The housing of an ion pump needs a closed end, painted and free of sharp corners. With the inlet axis and the pump's underside as datum, this part continues a folded cover of 1.5 mm sheet that ends 116 mm out, is 135 mm wide outside and has its top 153 mm up; the two are welded from inside and slid onto the pump together. The vacuum body ends 114.5 mm out, 19 mm above the underside, and nothing stands beyond it. For an even look the end face should lie 150.5 mm out, to match the housing's opposite end. It bears only handling, indoors, and 400 are made a year.

Everything visible here is a fold, so that no corner has to be welded and ground before painting. One laser-cut blank of 1.5 mm DC01, the gauge of the cover it joins, makes a tray 34.5 mm deep with its open side toward the pump.

The end face, sides and top all bend on a 1.5 mm inside radius. The top's side edges are rolled down to meet the sides, which leaves a seam of only 0.2 mm that needs no filling. These quarter rounds have no straight leg, and at some 3.3 mm of flat sheet are too short for a press brake's die, so a small press tool forms them before the other folds are made. Where the folds meet, three at each top corner and two at each bottom one, a notch of 3 mm stays open; its edges are deburred before painting.

At the bottom, 19.5 mm above the underside, a 22 mm lip is folded inward. It stiffens the end face's lower edge and turns the raw edge away from the hand. The sides run down beside it to the same level.

Outside, the tray is 135 mm wide with its top at 153 mm, flush with its neighbour, so short stitches inside are enough to join them.

The model, in OpenSCAD:

```openscad
// End cover. A tray that opens toward -x. The edges of its top are rolled down to meet its sides.
// x = 0 is the outside of the end face, 150.5 from the inlet axis; z = 0 is the lower edge, 19.5 above the pump's underside.

$fn = 96;

LENGTH = 301;
WIDTH = 135;
COVER_TOP = 153;
COVER_T = 1.5;
COVER_R = 1.5;
SEAM = 0.2;  // the gap along the folded edges, which are not welded and dressed
RED_END = 116;
WHITE_BOTTOM = 19.5;
WHITE_LIP = 22;
WHITE_L = LENGTH / 2 - RED_END;

high = COVER_TOP - WHITE_BOTTOM;
bend = COVER_R + COVER_T;
eps = 0.01;

// A rectangle that ends at x = 0, with its two corners there rounded.
module round_end(length, width, radius) {
    hull() {
        translate([-length, 0]) square([length - radius, width]);
        for (y = [radius, width - radius])
            translate([-radius, y]) circle(radius);
    }
}

// The section of sheet bent to a channel that opens toward -x.
module bent_strip(length, width) {
    difference() {
        round_end(length, width, bend);
        translate([-COVER_T, COVER_T])
            round_end(length, width - 2 * COVER_T, COVER_R);
    }
}

module white_section() {
    difference() {
        bent_strip(WHITE_L, high);
        // the bottom lip is shorter than the top
        translate([-WHITE_L - eps, -eps])
            square([WHITE_L - WHITE_LIP + eps, COVER_T + 2 * eps]);
    }
}

module rolled_section() {
    intersection() {
        difference() {
            circle(bend);
            circle(COVER_R);
        }
        square(bend);
    }
    translate([-eps, COVER_R]) square([eps, COVER_T]);  // runs into the top
}

union() {
    // bottom lip, end and top
    rotate([90, 0, 0])
        linear_extrude(WIDTH - 2 * bend, center = true)
            white_section();

    // sides
    translate([0, -WIDTH / 2, bend])
        linear_extrude(high - 2 * bend - SEAM)
            bent_strip(WHITE_L, WIDTH);

    for (m = [0, 1]) mirror([0, m, 0]) {
        // they run on down beside the lip
        translate([-WHITE_L, WIDTH / 2 - COVER_T, 0])
            cube([WHITE_L - bend - SEAM, COVER_T, bend + eps]);

        // rolled edges
        translate([-WHITE_L, WIDTH / 2 - bend, high - bend])
            rotate([90, 0, 90])
                linear_extrude(WHITE_L - bend - SEAM)
                    rolled_section();
    }
}
```
